A 14 in screen turns in a ring that runs on four plastic rollers. Please design the axle for one roller. It must also let the fitter move that roller at least 0.4 mm toward or away from the ring, to take out play, and then lock it.

The roller has a bore of 9.05 mm, is 9.8 mm long and 24 mm in outside diameter. It must spin freely without coming off. The axle stands on a flat aluminium face with an M4 thread square to it. The fitter reaches it from the other end, through a 28 mm opening, with a hexagon key and a thin spanner. From 10 to 16 mm off the face, a shoulder of the ring passes 9 mm from the roller's axis.

Ring and glass weigh about 2.3 kg, which puts 16 N on a lower roller; allow 100 N for a hand leaning on the screen. The screen is turned by hand, dry and indoors. Yearly need: 800.

Turning a bush about an off-centre screw gives the adjustment with one piece. The M4 screw's 4.2 mm hole stands 0.5 mm off the axis, so half a turn moves the roller by 1 mm in all, 0.5 mm either way from the middle. Tightening the screw locks the setting.

The journal is 8.95 mm in diameter, 0.1 mm under the roller's bore, and 10 mm long, which leaves the roller 0.2 mm of end play. A 14 mm flange, 3 mm thick, keeps the roller on. Two flats, 7 mm apart, take the spanner while the key turns the screw. Along the flats the flange still reaches 7 − 4.5 = 2.5 mm past the roller's bore at both ends, and the screw's 7 mm head just has its full seat between them. In the middle of the adjustment the flats face the ring. At 12 mm apart they would leave only 9 − 6 = 3 mm between bush and shoulder, too little for the jaw of a common 12 mm spanner, which is about 7 mm wide. At 7 mm apart they leave 9 − 3.5 = 5.5 mm. A small 7 mm spanner, at most 3 mm thick and 17 mm broad over its jaws, needs (17 − 7)/2 = 5 mm. Its head swings at 17/2 = 8.5 mm and clears the shoulder, as long as the handle swings away from the ring. To turn the bush the other way from the middle, the fitter turns the spanner over and puts it on from the other side.

On its thin side the journal still has 4.475 − 0.5 − 2.1 = 1.9 mm of wall. At 100 N the bearing pressure is 100/(8.95 × 9.8) = 1.1 MPa, which plastic on dry brass takes at hand speed. Free-cutting brass C360 is turned from bar; flats and offset hole follow on the mill.

The part in CadQuery (millimetres):

```python
"""Roller eccentric, drawn upside down: it stands on the aluminium face at z = 0, and its flange ends at z = -13."""

import cadquery as cq

SIDES = (-1, 1)

BUSH_D = 9
BUSH_H = 13
ECCENTRIC = 0.5
FLATS = 7  # across: a small spanner's head swings clear of the ring's shoulder

journal = BUSH_D / 2 - 0.025

flats = (
    cq.Workplane("XY", origin=(0, 0, -BUSH_H))
    .pushPoints([(s * (FLATS / 2 + 2), 0) for s in SIDES])
    .rect(4, 14)
    .extrude(BUSH_H - 10)  # they end with the flange, and leave the journal whole
)

result = (
    cq.Workplane("XY", origin=(0, 0, -BUSH_H))
    .circle(7)
    .extrude(BUSH_H - 10)
    .faces("<Z")
    .edges()
    .fillet(0.5)
    .union(cq.Workplane("XY", origin=(0, 0, -BUSH_H)).circle(journal).extrude(BUSH_H))
    .cut(flats)
    .faces("<Z")
    .workplane(origin=(0, ECCENTRIC, -BUSH_H))
    .hole(4.2)
)
```
